The head carries both blades of a pair of grass shears and turns 90° each way on the handle. Datum: centre of its back face, x back along the swivel axis, z up.

- Frame (glass-filled nylon): bore 24.7 mm, 22 mm deep; sprung tooth, 1.2 mm wide with 45° flanks, ending at x = 19.3; 2 mm retaining pin across the tube at x = 7.5, 11.7 mm off the axis; stop wall from x = 22. With the head in mid-turn, tooth and wall lie below the axis, the wall from 5.5 mm down.
- Plunger (glass-filled nylon): 19 mm across, slides 10.2 mm; a 10 mm wide arm leaves on the +y side, centred on x = -26.5 with the blades open. From it a pin, 5.8 mm across at y = 17, runs down to the moving blade.
- Return spring, 13.5 mm outside, 67 N, round a 5 mm rod that tilts 4°.
- Fixed blade: tang 24.9 x 1.9 mm, top at z = -20.5, end at x = -2; 3 mm screws at x = -12.5, y = ±7.3.
- M5 pivot bolt at x = -20, in a lock nut 8 mm across flats; its 6 mm journal enters the head by up to 1 mm as it is tightened.

A jammed blade thrusts back with 540 N. Steps of 30° at most. Outdoors; 100,000 a year.

Both neighbours that slide on the head are nylon, so it is acetal, which runs well on nylon and hardly swells; a UV-stabilised grade stands the sun. Nearly everything inside lies along the swivel axis, and the mould draws that way: the plunger's bore, the arm's slot and the channel in which the nut slides to its place.

The tube is 24.4 mm across, 0.15 mm a side smaller than the frame's bore. It has nine notches 22.5° apart, four steps to a quarter turn, a groove for the retaining pin, and an end rib that meets the frame's stop. A floor at x = 19.5 seats the spring, with a 10.2 mm hole that lets the rod tilt.

Underneath, the tang lies in a recess 25 mm wide. Its back and side walls take the 540 N, so the small screws in plastic only hold the blade up. The walls are 1.5 mm high, less than the blade's 1.9 mm, so a blade sweeping below clears them. Thick corners are cored out.

CAD program (FreeCAD, mm):

```python
"""Swivel head."""

import FreeCAD as App
import Part
from FreeCAD import Vector
from math import cos, radians, sin, sqrt, tan

PLAY = 0.2
DRAFT = 0.6
SLOPE = tan(radians(DRAFT))
WALL, EDGE_R = 2.6, 0.8
BOX_R = 16.5
BARREL_L = 24.5
TUBE_R, TUBE_L, TUBE_FLOOR = 12.2, 21.6, 19.5
WINDOW_X, WINDOW_Z, WINDOW_H = 11, 3.2, 4
KEEPER_X = 7.5
KEEPER_Y = 11.7
KEEPER_D = 2
BORE_R = TUBE_R + 0.15
STOP_HALF = 5.5
STOP_Z = 5.5
SWIVEL, INDEX_STEP = 180, 22.5
NOTCH_R, NOTCH_W, NOTCH_L, FLANK = TUBE_R - 0.9, 1.2, 5, 45
HEAD_L, SEAT_Z, LIP_H = 26, -20.5, 1.5
RECESS_Y, RECESS_END, SIDE_Y = (-13, 12), -2, 13.7
HEAD_DRAFT, HEAD_EDGE, MOUTH_R, MOUTH_L = 0.8, 2.5, 11, 2.5
SKIN, SEAT_T, FRONT_T = 2, 2.2, 3.5
PLUNGER_R = 9.5
NOSE_X = -31.5
ARM_R = 5
ARM_FALL = 7
PIN_X = NOSE_X + ARM_R
ARM_BACK = PIN_X + ARM_R
STROKE, OVERTRAVEL = 9, 1.2  # the rod's setting uses the overtravel to take up scatter and wear
SKIRT_END, GUIDE_PLAY = 8.5, 0.15  # play a side with the blades shut, with room for the wet nylon to swell
SLOT_END = ARM_BACK + STROKE + OVERTRAVEL
SPRING_SEAT_R = 7.1
BLADE_T = 1.9
PIVOT_X = -20
SCREW_X = -12.5
SCREW_Y = 7.3
PILOT_D = 2.4
PILOT_L = 9.2
BOSS_R = 3.2
SCREWS = [(SCREW_X, SCREW_Y), (SCREW_X, -SCREW_Y)]
CORING, CORING_X, CORING_L = ((-8.8, -5.8), (5.8, 11)), 7.5, 8
PIVOT_D = 6
BOLT_D = 5
BOLT_TIP = 10.5
TAKE_UP = 1.2
NUT_FLOOR = 1.7
NUT_AF = 8
NUT_H = 6.2
ROD_HOLE_R = 5.1

X, Y, Z = Vector(1, 0, 0), Vector(0, 1, 0), Vector(0, 0, 1)


def block(x, y, z):
    """A box between two limits on each axis."""
    return Part.makeBox(x[1] - x[0], y[1] - y[0], z[1] - z[0], Vector(x[0], y[0], z[0]))


def turned(*corners):
    """A profile of (x, radius) corners, revolved about X."""
    points = [Vector(x, radius, 0) for x, radius in corners]
    return Part.Face(Part.makePolygon(points + points[:1])).revolve(Vector(), X, 360)


def outline(x, *corners):
    """A closed wire of (y, z) corners in the plane at x; a pair of points is an arc's middle and end."""
    edges = []
    start = Vector(x, *corners[0])
    for corner in corners[1:] + corners[:1]:
        if isinstance(corner[0], tuple):
            middle, end = [Vector(x, *point) for point in corner]
            edges.append(Part.Arc(start, middle, end).toShape())
        else:
            end = Vector(x, *corner)
            edges.append(Part.LineSegment(start, end).toShape())
        start = end
    return Part.Wire(edges)


def rounded(before, corner, after, radius):
    """A rounded corner for outline, between the corners before and after it."""
    tip = Vector(0, *corner)
    back = (Vector(0, *before) - tip).normalize()
    ahead = (Vector(0, *after) - tip).normalize()
    half = back.getAngle(ahead) / 2
    start = tip + back * (radius / tan(half))
    middle = tip + (back + ahead).normalize() * (radius / sin(half) - radius)
    end = tip + ahead * (radius / tan(half))
    return (start.y, start.z), ((middle.y, middle.z), (end.y, end.z))


def drafted(section, path, draft):
    """A prism that narrows by draft degrees a side; section(inset) draws its outline, moved in by inset."""
    far = section(path.Length * tan(radians(draft)))
    far.translate(path)
    return Part.makeLoft([section(0), far], True)


def oblong(origin, right, up, x, y):
    """Section for drafted: a rectangle between two limits on each axis of the plane."""
    def section(inset):
        left, end = x[0] + inset, x[1] - inset
        low, high = y[0] + inset, y[1] - inset
        points = [origin + right * a + up * b for a, b in ((left, low), (end, low), (end, high), (left, high))]
        return Part.Wire([Part.makeLine(a, b) for a, b in zip(points, points[1:] + points[:1])])
    return section


def across(radius, offset):
    """Half the chord of a circle, at an offset from its centre."""
    return sqrt(radius**2 - offset**2)


def long_pocket(inset):
    """Section of the pocket beside the screws and over the top."""
    outer, inner, foot = BOX_R - SKIN - inset, TUBE_R + 0.05 + inset, SEAT_Z + SEAT_T + inset
    side, ledge, end = SCREW_Y + BOSS_R + inset, -PLUNGER_R + inset, 10 + inset
    return outline(
        0,
        (-outer, foot),
        (-side, foot),
        (-side, ledge),
        (-across(inner, ledge), ledge),
        ((-inner, 0), (across(inner, end), end)),
        (across(outer, end), end),
        ((0, outer), (-outer, 0)),
    )


def slot_pocket(inset):
    """Section of the short pocket behind the arm's slot."""
    outer, inner, foot = BOX_R - SKIN - inset, TUBE_R + 0.05 + inset, SEAT_Z + SEAT_T + inset
    side, end = NUT_AF / 2 + SEAT_T + inset, 8 - inset
    return outline(
        0,
        (side, foot),
        (outer, foot),
        (outer, 0),
        ((across(outer, 4), 4), (across(outer, end), end)),
        (across(inner, end), end),
        ((inner, 0), (side, -across(inner, side))),
    )


def screw_pocket(inset):
    """Section of the short pocket behind the screw's boss."""
    inner, foot = TUBE_R + 0.05 + inset, SEAT_Z + SEAT_T + inset
    side, end = NUT_AF / 2 + SEAT_T + inset, -8 - inset
    return outline(
        0,
        (-12 + inset, foot),
        (-side, foot),
        (-side, -across(inner, side)),
        ((-8, -across(inner, 8)), (-across(inner, end), end)),
        (-12 + inset, end),
    )


def head_pockets():
    """Coring between the head's skin and the sleeve that guides the plunger, open to the back."""
    return (
        drafted(long_pocket, X * (FRONT_T - HEAD_L), DRAFT)
        .fuse(drafted(slot_pocket, X * (SLOT_END + WALL), DRAFT))
        .fuse(drafted(screw_pocket, X * (SLOT_END + WALL), DRAFT))
    )


def nut_channel():
    """The pivot's nut slides in from the back, up to a pointed end that centres it."""
    wide = NUT_AF + 0.05
    point = PIVOT_X - wide * tan(radians(30))
    low = SEAT_Z + NUT_FLOOR
    section = oblong(Vector(point, 0, 0), Y, Z, (-wide / 2, wide / 2), (low, low + NUT_H + 0.05))
    shoulder = point + 10 * tan(radians(30))
    corners = [(point, 0), (shoulder, -10), (5, -10), (5, 10), (shoulder, 10), (point, 0)]
    pointed = Part.Face(Part.makePolygon([Vector(x, y, -30) for x, y in corners])).extrude(Z * 60)
    return drafted(section, X * (1 - point), -DRAFT).common(pointed)


def guide(x):
    """Radius of the head's bore, which tapers like the plunger's skirt."""
    return PLUNGER_R + GUIDE_PLAY - (x - PIN_X - STROKE) * SLOPE


def head_bore():
    """Mouth, the plunger's guide, the spring's seat and the hole for the rod."""
    step, end = MOUTH_L - HEAD_L, SKIRT_END + STROKE + OVERTRAVEL
    return turned(
        (-HEAD_L, 0), (TUBE_L, 0), (TUBE_L, ROD_HOLE_R), (TUBE_FLOOR, ROD_HOLE_R + 0.1), (TUBE_FLOOR, SPRING_SEAT_R),
        (end, SPRING_SEAT_R + 0.5), (end, guide(end)), (step, guide(step)), (step, MOUTH_R - 0.1), (-HEAD_L, MOUTH_R),
    )


def head_outline(inset):
    """Section of the head: a half round on two straight sides."""
    radius, foot = BOX_R - inset, SEAT_Z - 10 + inset
    return outline(0, (radius, 0), ((0, radius), (-radius, 0)), (-radius, foot), (radius, foot))


def stop_rib(inset):
    """Section of the stop rib on the tube's end."""
    radius, half, low = TUBE_R - 0.8 - inset, STOP_HALF - inset, STOP_Z + inset
    return outline(
        TUBE_L,
        (-half, low),
        (half, low),
        (half, across(radius, half)),
        ((0, radius), (-half, across(radius, half))),
    )


def arm_slot(inset):
    """Section of the slot for the plunger's arm, open to the head's side."""
    fall = tan(radians(ARM_FALL))
    floor, roof = -guide(SLOT_END) - 0.01, guide(SLOT_END) / cos(radians(ARM_FALL)) + 0.01
    lip = roof - SIDE_Y * fall
    lean = 1.5 / (20 - lip)
    # The sloping roof and the leaning side above it, each moved in by inset
    roof -= inset / cos(radians(ARM_FALL))
    side = SIDE_Y + inset * sqrt(1 + lean**2)
    corner = (side + lean * (roof - lip)) / (1 + lean * fall)
    first, last = (inset, floor + inset), (inset, roof - inset * fall)
    below = (SIDE_Y + inset, -30 + inset)
    above = (side + lean * (20 - inset - lip), 20 - inset)
    return outline(
        SLOT_END,
        first,
        *rounded(first, (SIDE_Y + inset, floor + inset), below, 1.5 + inset),
        below,
        (20 - inset, -30 + inset),
        (20 - inset, 20 - inset),
        above,
        *rounded(above, (corner, roof - corner * fall), last, 1.5 + inset),
        last,
    )


part = drafted(head_outline, X * -HEAD_L, HEAD_DRAFT)
front = min(part.Faces, key=lambda face: face.CenterOfMass.x)
part = part.makeFillet(HEAD_EDGE, front.Edges)
back = max(part.Faces, key=lambda face: face.CenterOfMass.x)
part = part.makeFillet(EDGE_R, back.Edges)
part = part.cut(block((-HEAD_L - 1, 1), (-BOX_R - 1, BOX_R + 1), (SEAT_Z - 11, SEAT_Z - LIP_H)))
part = part.cut(head_pockets()).cut(nut_channel())

# Swivel tube with the keeper's groove, index notches and stop rib
tube = turned(
    (0, 0), (TUBE_L, 0), (TUBE_L, TUBE_R - TUBE_L * SLOPE), (KEEPER_X, TUBE_R - KEEPER_X * tan(radians(1))), (0, TUBE_R)
)
tube_end = max(tube.Faces, key=lambda face: face.CenterOfMass.x)
part = part.fuse(tube.makeChamfer(0.4, tube_end.Edges))
half_w, half_h = KEEPER_D / 2 + PLAY, KEEPER_D / 2 + BORE_R - TUBE_R
groove = turned(
    (KEEPER_X - half_w, KEEPER_Y - half_h),
    (KEEPER_X + half_w, KEEPER_Y - half_h),
    (KEEPER_X + half_w, KEEPER_Y + half_h),
    (KEEPER_X - half_w, KEEPER_Y + half_h),
)
part = part.cut(groove)
foot, top = NOTCH_W / 2, NOTCH_W / 2 + 1.4 / tan(radians(FLANK))
notch = Part.Face(
    outline(TUBE_FLOOR, (-NOTCH_R, foot), (-NOTCH_R - 1.4, top), (-NOTCH_R - 1.4, -top), (-NOTCH_R, -foot))
).extrude(X * -NOTCH_L)
for i in range(round(SWIVEL / INDEX_STEP) + 1):
    part = part.cut(notch.rotated(Vector(), X, i * INDEX_STEP))
part = part.fuse(drafted(stop_rib, X * (BARREL_L - TUBE_L - 0.5), 1))
part = part.cut(head_bore())

# Two windows; at each end of the turn one opens the spring's room to a slit beside the frame's sprung tooth
window = oblong(Vector(), X, Z, (WINDOW_X, TUBE_FLOOR - 0.5), (WINDOW_Z, WINDOW_Z + WINDOW_H))
part = part.cut(drafted(window, Y * -TUBE_R, -1)).cut(drafted(window, Y * TUBE_R, -1))

# Slot for the plunger's arm and the blade pin, with room to set the tips
part = part.cut(drafted(arm_slot, X * -HEAD_L, -DRAFT))

# Recess whose three walls take the drive's force off the screws; pivot hole, screw holes, and coring beside the nut
part = part.cut(block((-HEAD_L, RECESS_END), RECESS_Y, (-30, SEAT_Z)))
pivot, room = [(PIVOT_X, 0)], BOLT_TIP + TAKE_UP - BLADE_T
for places, d, depth in ((pivot, PIVOT_D + PLAY, NUT_FLOOR + 1), (pivot, BOLT_D + PLAY, room), (SCREWS, PILOT_D, PILOT_L)):
    for x, y in places:
        part = part.cut(Part.makeCylinder(d / 2, depth, Vector(x, y, SEAT_Z)))
for limits in CORING:
    coring = oblong(Vector(0, 0, SEAT_Z), X, Y, (PIVOT_X - CORING_X / 2, PIVOT_X + CORING_X / 2), limits)
    part = part.cut(drafted(coring, Z * CORING_L, 1))

result = part
Part.show(result)
```
